The toy's helmet has two eye windows that must glow red from one lamp inside. We need the piece that closes them from behind.

Datum: the helmet's centre line, at the seam between its front and back halves, with heights from the floor. At eye level the inside of the front half is close to a half ellipse, 39.4 mm wide at the seam and 19.8 mm deep. The windows lie between heights 224.7 and 231.1 mm, on both sides of a nose bar. A diffused 5 mm lamp has its foot 7 mm behind the seam at height 228 and shines forward. The ears' pegs reach forward to 3.7 mm from the seam, at both sides. A child may poke a finger at the windows. Indoor use; 100,000 a year.

One pane behind both windows is simpler to fit than two, and the lamp lights it from the middle. It is moulded in tinted red polystyrene, which is clear, stiff and cheap.

The pane follows the inside of the helmet with 0.05 mm to spare for glue. A finger's push therefore meets a 1.3 mm curved shell from its convex side. It is 9.6 mm high and centred at 228 mm, so it overlaps the windows by at least 1.3 mm above and below, which gives the glue a land and hides the edges.

Its two ends stop 7 mm ahead of the seam. That leaves 3.3 mm to the ears' pegs, and the pane can be put in from behind before the helmet is closed. Top and bottom edges have 0.6° of draft, and the mould's parting follows the curve.

The model, in FreeCAD:

```python
"""Visor. A red pane behind the eye windows."""

import math
import FreeCAD as App
import Part
from FreeCAD import Vector

WALL = 1.8
DRAFT = 1
FINE = 0.6
HELMET = [(211.5, 18.6, 18.5, 17.5, 0.45), (220, 20.6, 21, 20.5, 0.42), (225, 21.4, 21.6, 21.5, 0.42), (233, 21.6, 21.6, 22, 0.44), (240, 21.3, 20.6, 21.5, 0.44),
          (245, 18.8, 17.8, 18.8, 0.42), (249.5, 13.6, 12.8, 13.6, 0.4), (252.3, 7.2, 6.8, 7.2, 0.4), (253.3, 2.5, 2.4, 2.5, 0.4)]
EYE_Z, VISOR_H, VISOR_BACK = 228, 9.6, 7  # the pane's edges


def polar(r, angle):
    return (r * math.cos(math.radians(angle)), r * math.sin(math.radians(angle)))


def section(row, tilt, lean):
    """Half an outline across Z, starting just behind y = 0. It leans in from the seam for draft, and an end section tilts for the same reason."""
    z, half, high, full = row
    foot = -0.1
    lean = min(lean * high, half / 3)
    rise = 0.05 + 0.7 * full
    quarter = [(half, foot), (half - lean * rise, high * rise), ((half - lean) * (0.3 + 0.7 * full), high)]
    outline = quarter + [(0, high)] + [(-x, y) for x, y in quarter[::-1]]
    poles = [Vector(-x, -y, z + tilt * y) for x, y in outline]
    curve = Part.BSplineCurve()
    curve.buildFromPolesMultsKnots(poles, [4, 1, 1, 1, 4], [0, 1, 2, 3, 4], False, 3)
    return Part.Wire([curve.toShape(), Part.makeLine(poles[-1], poles[0])])


def even(rows, count):
    """Rows at even steps, on curves that pass through the given ones and never overshoot them."""
    steps = [math.hypot(b[0] - a[0], max(abs(v - u) for u, v in zip(a[1:3], b[1:3]))) for a, b in zip(rows, rows[1:])]
    rates = [[(v - u) / h for u, v in zip(a, b)] for a, b, h in zip(rows, rows[1:], steps)]
    slopes = [rates[0], *([2 * p * q / (p + q) if p * q > 0 else 0 for p, q in zip(a, b)] for a, b in zip(rates, rates[1:])), rates[-1]]
    out = []
    for i in range(count):
        s, k = i * sum(steps) / (count - 1), 0
        while k < len(steps) - 1 and s > steps[k]:
            s, k = s - steps[k], k + 1
        t, h = s / steps[k], steps[k]
        out.append([(1 + 2 * t) * (1 - t) ** 2 * a + t * (1 - t) ** 2 * h * p + t * t * (3 - 2 * t) * b + t * t * (t - 1) * h * q for a, b, p, q in zip(rows[k], rows[k + 1], slopes[k], slopes[k + 1])])
    return out


def row_at(rows, x):
    """The row at x, straight between its neighbours."""
    x = min(max(x, rows[0][0]), rows[-1][0])
    a, b = next((a, b) for a, b in zip(rows, rows[1:]) if x <= b[0])
    return [u + (v - u) * (x - a[0]) / (b[0] - a[0]) for u, v in zip(a, b)]


def inset(rows, wall):
    """The rows of a surface that lies a wall further in."""
    first, last = rows[0][0] + wall, rows[-1][0] - wall
    ball = [polar(wall, angle) for angle in range(0, 181, 10)]
    out = []
    for row in rows:
        x = first + (row[0] - rows[0][0]) * (last - first) / (rows[-1][0] - rows[0][0])
        near = [(row_at(rows, x + dx), dy) for dx, dy in ball]
        out.append([x, *(min(r[i] - dy for r, dy in near) for i in (1, 2)), row_at(rows, x)[3]])
    return out


def hull(rows, wall, count=16):
    """Half of a smooth body, lofted along Z through rows (z, half, high, fullness)."""
    rows = even(inset(even(rows, 60), wall), count)
    draft, wires = math.tan(math.radians(1.5 * DRAFT)), []
    for k, row in enumerate(rows):
        a, b = rows[max(k - 1, 0)], rows[min(k + 1, len(rows) - 1)]
        steep = min(math.hypot(1, abs(b[1] - a[1]) / (b[0] - a[0])), 2)
        place = (row[0] - rows[0][0]) / (rows[-1][0] - rows[0][0])
        wires.append(section(row, draft * (1 - 2 * place), draft * steep))
    return Part.makeLoft(wires, True, False, False, 8)


def helmet(wall):
    """The front half of the helmet, a wall further in."""
    return hull([(z, half, front, full) for z, half, front, back, full in HELMET], wall)


def visor_band():
    length, wires = 20, []
    for depth in (0, length):
        shrink = depth * math.tan(math.radians(FINE))
        x, z, y = 44 / 2 - shrink, VISOR_H / 2 - shrink, -VISOR_BACK - depth
        wires.append(Part.makePolygon([Vector(-x, y, EYE_Z - z), Vector(x, y, EYE_Z - z), Vector(x, y, EYE_Z + z), Vector(-x, y, EYE_Z + z), Vector(-x, y, EYE_Z - z)]))
    return Part.makeLoft(wires, True, True)


visor = visor_band().common(helmet(WALL + 0.05))
visor = visor.cut(helmet(WALL + 1.35))

result = visor
Part.show(result)
```
